A palletizing robot has five outboard pivots, on which the eyes of its levelling rods and of its spring balancer swing. Each needs a pin that stands out from a cast iron boss. Distances count from the boss's face.
- Boss: bore 36, 52 deep, then an 11 mm hole on through the boss on the same axis.
- Bearing: spherical roller, 30 x 62 x 25, its middle 35 out. Only its inner ring may be backed, up to 39 across.
- A self-locking nut M30x1.5, 9 wide, holds the bearing.
- The eye's near face is 13 out, with an opening of 54. A cap closes the far side 63 out.
- Load: up to 15.2 kN across the pin at the bearing's middle, rising from 7 kN in each cycle.
- The pin must neither turn nor creep out.
- Fine dust and hose-down; 2,500 a year.

The load hangs 35 mm outside its support, so bending at the boss's face decides: 15,200 x 35 = 532 N m on a 36 mm section is 116 MPa. That goes up and down with every cycle, so I take 42CrMo4.

The seat is 36.04, a press fit, and 50 long in the 52 deep bore, so that the collar always lands first. The collar is 50 across and 11 thick, which leaves 2 mm to the swinging eye. From there a 38 mm land runs to 22.5 and backs the inner ring only. The 30 mm journal carries bearing and nut and ends at 57.5, short of the cap. Its thread starts 3 mm under the bearing, so the nut always clamps the ring.

An M10 thread in the pressed end takes a screw through the boss, as a second hold. The press seat is turned first, and the bearing seat and thread from it in a collet, which keeps them in line.

The part in FreeCAD (millimetres):

```python
"""Pivot pin."""

import FreeCAD as App
import Part
from FreeCAD import Vector

PIN_REACH = 35  # from a pivot pin's seating face to the middle of its rod
LEAD_IN = 0.8
PRESS = 0.04


def turned(*profile):
    """A body of revolution about z through (r, z)."""
    points = [Vector(r, 0, z) for r, z in profile]
    face = Part.Face(Part.makePolygon(points + points[:1]))
    return face.revolve(Vector(0, 0, 0), Vector(0, 0, 1), 360)


def tapped(d, depth, pitch, z):
    """The room of a tapped hole that goes up from z."""
    core, floor = (d - pitch) / 2, z + depth + 3 * pitch
    return turned((0, z - 1), (d / 2, z - 1), (d / 2, z + depth), (core, z + depth), (core, floor), (0, floor + 0.36 * core))


PIN_D, PIN_DEPTH = 36, 50
EYE_BEARING = (30, 62, 25)
PIN_SHOULDER = PIN_REACH - EYE_BEARING[2] / 2

pin_r = (PIN_D + PRESS) / 2
collar_r, collar_high = 50 / 2, 11
shoulder_r = 38 / 2
rod_r = EYE_BEARING[0] / 2
top = PIN_SHOULDER + 35

body = turned(
    (0, -PIN_DEPTH),
    (pin_r - LEAD_IN, -PIN_DEPTH),
    (pin_r, -PIN_DEPTH + LEAD_IN),
    (pin_r, 0),
    (collar_r - LEAD_IN, 0),
    (collar_r, LEAD_IN),
    (collar_r, collar_high - LEAD_IN),
    (collar_r - LEAD_IN, collar_high),
    (shoulder_r, collar_high),
    (shoulder_r, PIN_SHOULDER - LEAD_IN),
    (shoulder_r - LEAD_IN, PIN_SHOULDER),
    (rod_r, PIN_SHOULDER),
    (rod_r, top - LEAD_IN),
    (rod_r - LEAD_IN, top),
    (0, top),
)

result = body.cut(tapped(10, 20, 1.5, -PIN_DEPTH))
Part.show(result)
```
